- Divides two columns of drawers in a cabinet and carries five runners on each face. Three per cabinet, 900 a year.
- Datums: its middle plane, the case's lower edge, and the middle of the case from front to back.
- Housings 16.2 mm wide hold it below and above, with floors at heights of 19 and 708 mm.
- Front: a post whose rear face is at +175 mm, with a groove 6.2 mm wide and 8.5 mm deep.
- Rear: the back panel at -209 mm. Two rails, from -209 to -184 mm, fill the heights 0 to 25 and 677 to 702 mm.
- Runners: 380 x 18 mm, centred at heights of 91, 221, 351, 481 and 611 mm, their backs 7 mm from the middle plane. Their 3 mm screws end 4 mm beyond the middle plane.
- Drawers pass at least 10.5 mm from the middle plane.
- Loads: up to 450 N upward from one runner, and 750 N from a sitter above.

Plywood of 18 mm leaves at least 1.5 mm beside the drawers and keeps a 14 mm core between runner housings 2 mm deep on both faces. It is left bare, as it stands hidden between the drawers.

Two screws driven 13 mm from opposite faces would meet in 18 mm. The holes are therefore at -140 and +160 mm on one face and reversed on the other, which sets them 20 mm apart. The pilots can then go straight through.

Sheets vary in thickness, so the top and bottom edges are routed to 16 mm to fit their housings. The front edge becomes a tongue 6 mm thick and 8 mm long. At the rear the panel reaches the back between the two rails, so that the back can be glued to it, and steps forward to clear them. The inside corners of these steps have a 5.5 mm radius, which a router cutter can follow.

CAD program (CadQuery, mm):

```python
"""Partition."""

import cadquery as cq

DEPTH = 430
ROWS, ROW_PITCH, ROW_GAP = 5, 130, 2
UPRIGHT_W = 40
WALL_T, PROUD = 18, 2  # ends and partitions, and how far the front uprights stand proud of them inside
RAIL_H = 25
BACK_T = 6
FIT = 0.2
TONGUE_T, TONGUE_L = 6, 8
HOUSING = 6
NOTCH_R = 5.5  # inside corners of the panels
WALL_EDGE = 16
EDGE_W = 9
RUNNER_L, RUNNER_H, RUNNER_HOUSING = 380, 18, 2
RUNNER_HOLES = (-140, 160)  # uneven, so that the screws on the two faces of a partition miss each other
RUNNER_PILOT = 2
FACE_X = DEPTH / 2
CASE_H = ROWS * ROW_PITCH + ROW_GAP + 2 * RAIL_H
PANEL_W = DEPTH - 2 * UPRIGHT_W
MIDDLE_T = WALL_T + 2 * PROUD
ROW_Z = [CASE_H / 2 + (k - (ROWS - 1) / 2) * ROW_PITCH for k in range(ROWS)]


def runner_seats(pilot_depth):
    """What the housings and pilot holes of five runners take out of the +y face of a wall and its uprights."""
    housings = (
        cq.Workplane("XZ", origin=(0, MIDDLE_T / 2, 0))
        .pushPoints([(0, z) for z in ROW_Z])
        .slot2D(RUNNER_L + FIT, RUNNER_H + FIT)
        .extrude(PROUD + RUNNER_HOUSING)
    )
    pilots = (
        cq.Workplane("XZ", origin=(0, WALL_T / 2, 0))
        .pushPoints([(x, z) for x in RUNNER_HOLES for z in ROW_Z])
        .circle(RUNNER_PILOT / 2)
        .extrude(pilot_depth)
    )
    return housings.union(pilots)


partition = cq.Workplane(origin=(-PANEL_W / 2, 0, RAIL_H - HOUSING)).box(
    PANEL_W + TONGUE_L, WALL_T, CASE_H - RAIL_H + 2 * HOUSING, centered=(False, True, False)
)
# it reaches the back between the rear rails
partition = partition.union(
    cq.Workplane(origin=(BACK_T - FACE_X, 0, RAIL_H)).box(
        FACE_X - BACK_T, WALL_T, CASE_H - 2 * RAIL_H, centered=(False, True, False)
    )
)
partition = (
    partition.edges("|Y")
    .edges(
        cq.selectors.BoxSelector(
            (-PANEL_W / 2 - 1, -WALL_T, RAIL_H - 1),
            (-PANEL_W / 2 + 1, WALL_T, CASE_H - RAIL_H + 1),
        )
    )
    .fillet(NOTCH_R)
)

# cheeks of the tongue
cheeks = (
    cq.Workplane(origin=(PANEL_W / 2, 0, 0))
    .rarray(1, WALL_T + TONGUE_T, 1, 2)
    .box(TONGUE_L, WALL_T, CASE_H + HOUSING, centered=(False, True, False))
)
partition = partition.cut(cheeks)

seats = runner_seats(WALL_T)
# housed edges
edges = (
    cq.Workplane()
    .pushPoints([(0, WALL_EDGE / 2, z) for z in (RAIL_H - HOUSING, CASE_H + HOUSING - EDGE_W)])
    .box(DEPTH, WALL_T, EDGE_W, centered=(True, False, False))
)
for angle in (0, 180):
    partition = partition.cut(seats.rotate((0, 0, 0), (0, 0, 1), angle))
    partition = partition.cut(edges.rotate((0, 0, 0), (0, 0, 1), angle))

result = partition
```
